Each motor pod of a small drone glows in the team's colour. This part spreads the light of three LEDs round the motor and closes the pod's rim. z is from the top of the LED board, radii from the motor's axis.

- Pod: bore radius 9.7 at its rim, z 5.1, and 9.6 at the board; outside radius 10.6 at the rim. A notch 5 wide faces the drone's body.
- The motor is already in place when this part goes on from above. Its bell, radius 8.25, turns from z 4.9 upward; play and run-out add up to 0.4.
- LEDs at 0° (away from the body) and ±90° each need a space 4 wide and 1.3 high.
- Leads cross toward the body in a band 3.8 wide, up to z 2.1.
- Blades sweep from z 10.
- It must stay put in falls of 1.5 m.
- 120,000 a year.

Frosted polycarbonate scatters the LEDs' light and stands the falls, and injection moulding suits 120,000 a year. The ring has a flange of 10 mm radius, 1.8 mm high, which rests on the pod's rim and is the part that is seen. A sleeve below it reaches down to the board with about 0.1 mm round it, and is glued in.

The bore must pass over the bell and then stay clear of it. Its radius is 8.55 mm below and flares to 8.85 mm at the top. At the bell's lower edge that leaves 0.46 mm, against 0.4 mm of play and run-out. A wider bore all the way down would thin the sleeve for nothing.

Three arches of 4.2 × 1.3 mm stand over the LEDs, and one of 4.4 × 2.8 mm over the leads. These are their widths at the board: the sides lean in by 3°, so the LEDs' arches are 4.06 mm wide at the top, where the LEDs need 4. Arches that start at 4 mm would be only 3.86 mm wide there, 0.14 mm less than the LEDs need. A key 4.7 mm wide fits the pod's notch, so the arches always land in the right places.

The part in CadQuery (millimetres):

```python
"""Light ring."""

import math
import cadquery as cq

DRAFT = 1  # degrees
POD_TOP = 6.5
POD_FLOOR_Z = 0.6
POD_NOTCH = 5
LIGHT_BOARD_THICK = 0.8
LIGHT_BOARD_TOP = POD_FLOOR_Z + LIGHT_BOARD_THICK
LED_TURNS = (-90, 0, 90)
RING_R, RING_TOP, RING_BORE_R, RING_SLEEVE_R = 10, 8.3, 8.55, 9.55
RING_MOUTH_R, RING_FLARE_Z = 8.85, 4  # the bore widens from well under the bell, which so runs clear wherever motor and ring stand in their play
RING_ARCH, LED_ARCH = (4.4, 2.8), (4.2, 1.3)  # wide at the board, high: the sleeve stands over the leads and the LEDs, which need 4 at the top too


def slab(x0, x1, wide, z0, z1, draft=DRAFT):
    """The outline laid at z0 and drawn out to z1, narrowing by the draft."""
    return (
        cq.Workplane("XY", origin=((x0 + x1) / 2, 0, z0))
        .workplane(invert=z1 < z0)
        .rect(x1 - x0, wide)
        .extrude(abs(z1 - z0), taper=draft)
    )


def ring_bore():
    foot_r = RING_BORE_R - (RING_FLARE_Z - LIGHT_BOARD_TOP) * math.tan(math.radians(DRAFT))
    return (
        cq.Workplane("XZ")
        .polyline([
            (0, LIGHT_BOARD_TOP),
            (foot_r, LIGHT_BOARD_TOP),
            (RING_BORE_R, RING_FLARE_Z),
            (RING_MOUTH_R, RING_TOP),
            (0, RING_TOP),
        ])
        .close()
        .revolve(360, (0, 0), (0, 1))
    )


def make_light_ring():
    """It goes on over the motor, whose leads already lie in the pod's notch.

    Here z = 0 lies 1.4 below the top of the LED board, and the drone's body is toward -x.
    """
    sleeve_r = RING_SLEEVE_R + 0.03
    foot_r = sleeve_r - (POD_TOP - LIGHT_BOARD_TOP) * math.tan(math.radians(DRAFT))
    sleeve = (
        cq.Workplane("XZ")
        .polyline([(0, LIGHT_BOARD_TOP), (foot_r, LIGHT_BOARD_TOP), (sleeve_r, POD_TOP), (0, POD_TOP)])
        .close()
        .revolve(360, (0, 0), (0, 1))
        .faces("<Z")
        .edges()
        .chamfer(0.3)
    )
    ring = (
        cq.Workplane("XY", origin=(0, 0, POD_TOP))
        .circle(RING_R)
        .extrude(RING_TOP - POD_TOP)
        .faces(">Z")
        .edges()
        .fillet(0.6)
        .union(sleeve)
        .cut(ring_bore())
    )
    ring = ring.union(slab(0.3 - RING_R, -RING_BORE_R - 0.2, POD_NOTCH - 0.3, POD_TOP, LIGHT_BOARD_TOP + RING_ARCH[1], 3))  # a key in the notch
    for turn, (wide, high) in [(180, RING_ARCH)] + [(turn, LED_ARCH) for turn in LED_TURNS]:
        arch = slab(RING_BORE_R - 1, RING_R + 1, wide, LIGHT_BOARD_TOP, LIGHT_BOARD_TOP + high, 3)
        ring = ring.cut(arch.rotate((0, 0, 0), (0, 0, 1), turn))
    return ring


result = make_light_ring()
```
